- Cross member at the back of a field robot's rear frame. The lift actuator for the weeding tool hangs from it.
- Two steel side tubes, 30 mm square, butt against its front face, with their middles 155 mm either side of the centre line and level with its own.
- Two 5 mm steel fork plates, 15 to 20 mm either side of the centre line, are welded to its front and top faces, 26 mm along each.
- The actuator pulls with up to 1,500 N. The pull's line passes 188 mm ahead of this member's middle, so it twists as well as bends it.
- Both ends take stock plastic plugs.
- Rain and mud. 20 a year.

Twist matters as much as bending here, which calls for a closed section. I take 30 x 2 mm square tube: it matches the side tubes in height, so the welds run all round.

Bending: 750 N a fork at 137.5 mm from the side tube gives 103 N m, or 55 MPa. Twist: 1,500 N x 188 mm is 282 N m, shared by both halves, which makes about 45 MPa of shear in the 2 mm wall. Together that is some 95 MPa against S235's 235. An open angle or channel of this size would twist far more.

The tube is sawn to 340 mm, so its ends lie flush with the outer faces of the side tubes. It has no holes at all: the forks are welded on, and the open ends vent it during welding. The plugs go in after powder coating.

The model, in CadQuery:

```python
"""Rear frame end."""

import cadquery as cq

TUBE, WALL, CORNER = 30, 2, 3  # the frames' square tube
HALF = TUBE / 2
RAIL_X = 155

start = -RAIL_X - HALF
end = RAIL_X + HALF

bore = (
    cq.Workplane("YZ", origin=(start, 0, 0))
    .rect(TUBE - 2 * WALL, TUBE - 2 * WALL)
    .extrude(end - start)
    .edges("|X")
    .fillet(CORNER - WALL)
)

result = (
    cq.Workplane("YZ", origin=(start, 0, 0))
    .rect(TUBE, TUBE)
    .extrude(end - start)
    .edges("|X")
    .fillet(CORNER)
    .cut(bore)
)
```
